- Locks a screwed-on pump impeller to its shaft, in the middle of the inlet.
- Datum: the hub's front face, on the axis. The hub has a 30 mm threaded hole, and the shaft's end lies 2 mm below the face.
- An M12 × 25 low-head screw, head 18 mm across and 7 mm high, goes into the shaft with a pull of about 10 kN.
- The vanes begin 30 mm from the axis, root fillets included.
- Solids of 63.5 mm must enter through a 100 mm eye whose edge is 64.4 mm above the datum, and turn outward past the washer.
- Rags must find nothing to catch on.
- Gritty sewage to 60 °C.
- Annual need: 1,000.

The washer is a low cone, so solids slide off it. It is 44 mm across, which gives it 7 mm of bearing all round the 30 mm hole and keeps it clear of the vanes. It rises 12 mm to a 24 mm top. From that top edge to the eye's edge is √(38² + 52.4²) = 64.7 mm, so a 63.5 mm ball gets round, with 1.2 mm to spare.

The screw's head sits flush in a counterbore 20 mm across and 7 mm deep, where rags can't hook it. That leaves a 5 mm floor, which sees 10,000 / (π × 20 × 5) = 32 MPa of shear. The washer also bends across the 30 mm hole; I estimate about 100 MPa there, against a yield of about 205 MPa.

I turn it from 316 stainless bar for the sewage, and face its seat in a second chucking so that it pulls square on the hub.

CAD program (FreeCAD, mm):

```python
"""Impeller washer."""

import FreeCAD as App
import Part
from FreeCAD import Vector

CLEAR_M12 = 13.5
CONE_D, CONE_TOP_D, CONE_H, CONE_RIM, CONE_BORE, CONE_SEAT = 44, 24, 12, 4, 20, 5  # the screw's head lies flush, so that solids pass the eye

rim = Part.makeCylinder(CONE_D / 2, CONE_RIM)
cone = Part.makeCone(CONE_D / 2, CONE_TOP_D / 2, CONE_H - CONE_RIM, Vector(0, 0, CONE_RIM))
hole = Part.makeCylinder(CLEAR_M12 / 2, CONE_H)
bore = Part.makeCylinder(CONE_BORE / 2, CONE_H - CONE_SEAT, Vector(0, 0, CONE_SEAT))

washer = rim.fuse(cone).cut(hole).cut(bore).removeSplitter()

result = washer
Part.show(result)
```
